Three status lamps of a machine-mounted drive show through a small window, and this piece keeps dust and splashes out round its edge, to IP54. On the lid's flat top stands a plinth 31 x 16 mm, 1.6 mm high, with 1 mm corners and sides leaning in by 5°. The window is a cap over it, 34.6 x 19.6 mm inside at the lid and 2.2 mm deep, its walls leaning in by 3°; a single screw, off centre, holds it down, so its downward pressure is uneven. Yearly need: 3,000.

One off-centre screw cannot press a flat gasket evenly, so this ring seals sideways, between plinth and window wall. The fit of the two parts then sets the squeeze, and the screw only has to hold the window down.

Silicone stays soft in heat and cold, and a shut mould that parts at the bead forms it.

The body is 1.45 mm thick at the lid, in a gap of 1.8 mm. A pointed bead on the outside adds 0.75 mm, 1 mm above the lid, and there the ring is squeezed by about a fifth. The free space above and below the bead takes the displaced rubber, so the window can be pushed on by hand.

The inner face leans with the plinth. At 1.9 mm high, the ring stays 0.3 mm clear of the window's roof and cannot lift it.

The part in FreeCAD (millimetres):

```python
"""Window seal. It is squeezed sideways, between the plinth and the window's wall, and stays clear of the roof."""

import math

import FreeCAD as App
import Part
from FreeCAD import Vector

PLINTH = (31, 16)
SEAL_W, SEAL_H, BEAD, BEAD_AT, BEAD_H = 1.45, 1.9, 0.75, 1, 1.2  # the window's wall squeezes seal and bead by 19%
PLINTH_R = 1


def round_plinth(grow, z):
    x, y = PLINTH[0] / 2 - PLINTH_R, PLINTH[1] / 2 - PLINTH_R
    corners = [
        Part.makeCircle(PLINTH_R + grow, Vector(cx, cy, z), Vector(0, 0, 1), start, start + 90)
        for cx, cy, start in ((x, y, 0), (-x, y, 90), (-x, -y, 180), (x, -y, 270))
    ]
    edges = []
    for corner, following in zip(corners, corners[1:] + corners[:1]):
        side = Part.makeLine(corner.valueAt(corner.LastParameter), following.valueAt(following.FirstParameter))
        edges += [corner, side]
    return Part.Wire(edges)


sections = []
for grow, z in ((SEAL_W, 0), (SEAL_W, BEAD_AT - BEAD_H / 2), (SEAL_W + BEAD, BEAD_AT), (SEAL_W - 0.1, BEAD_AT + BEAD_H / 2), (SEAL_W - 0.1, SEAL_H)):
    sections.append(round_plinth(grow, z))
seal = Part.makeLoft(sections, True, True)

taper = SEAL_H * math.tan(math.radians(5))
seal = seal.cut(Part.makeLoft([round_plinth(0, 0), round_plinth(-taper, SEAL_H)], True, True))

result = seal
Part.show(result)
```
